Inside a robot's sealed, dry steel hull, a valve driver board needs a carrier that can be taken out with the board on it.

Measured from the centre of the place:
- Two steel pads, each 30 × 110 mm and 12 mm high, stand with their centres at x = ±75. Each has two M8 threads, at y = ±40.
- The board is 110 mm (x) by 150 mm (y), weighs 0.3 kg with its terminals, and has four M3 holes at x = ±50, y = ±70.
- The board must stand 10 mm above the pads, as leads stick out below.

Expect shocks of 5 g, a trace of oil, and no water. The floor under the pads is sealed and may not be drilled. One per robot, 40 a year.

A flat plate across the two pads is enough, so I cut one from 2 mm aluminium 5052-H32. In a dry hull it needs no paint, and it stays bare.

The plate is 176 × 156 mm with 6 mm corners. Four 9 mm holes take M8 screws into the pads, so the hull's floor stays whole. The screws sit at x = ±75 and the board ends at x = ±55; an M8 head of 13 mm leaves 13.5 mm beside the board. A key reaches all four with the board in place, and the tray lifts out as a unit.

Four 4.2 mm holes on 100 × 140 mm take press-in standoffs for the board. They lie inside the pads' edges at x = ±60, over free space, so nothing under the plate touches steel.

At 5 g the board weighs 15 N. Over the 120 mm between the pads that bends the plate with only about 4 MPa.

CAD program (CadQuery, mm):

```python
"""Board tray."""

import cadquery as cq

TRAY_BOLTS = (150, 80)
BOARD = (110, 150)
BOARD_HOLES = (100, 140)
CLEAR = {3: 3.4, 4: 4.5, 5: 5.5, 6: 6.6, 8: 9, 10: 11, 12: 13.5, 16: 17.5, 20: 22}

result = (
    cq.Workplane("XY")
    .box(TRAY_BOLTS[0] + 26, BOARD[1] + 6, 2, centered=(True, True, False))
    .edges("|Z")
    .fillet(6)
    .faces(">Z")
    .workplane(origin=(0, 0, 2))
    .rarray(*TRAY_BOLTS, 2, 2)
    .hole(CLEAR[8])
    .faces(">Z")
    .workplane(origin=(0, 0, 2))
    .rarray(*BOARD_HOLES, 2, 2)
    .hole(4.2)
)
```
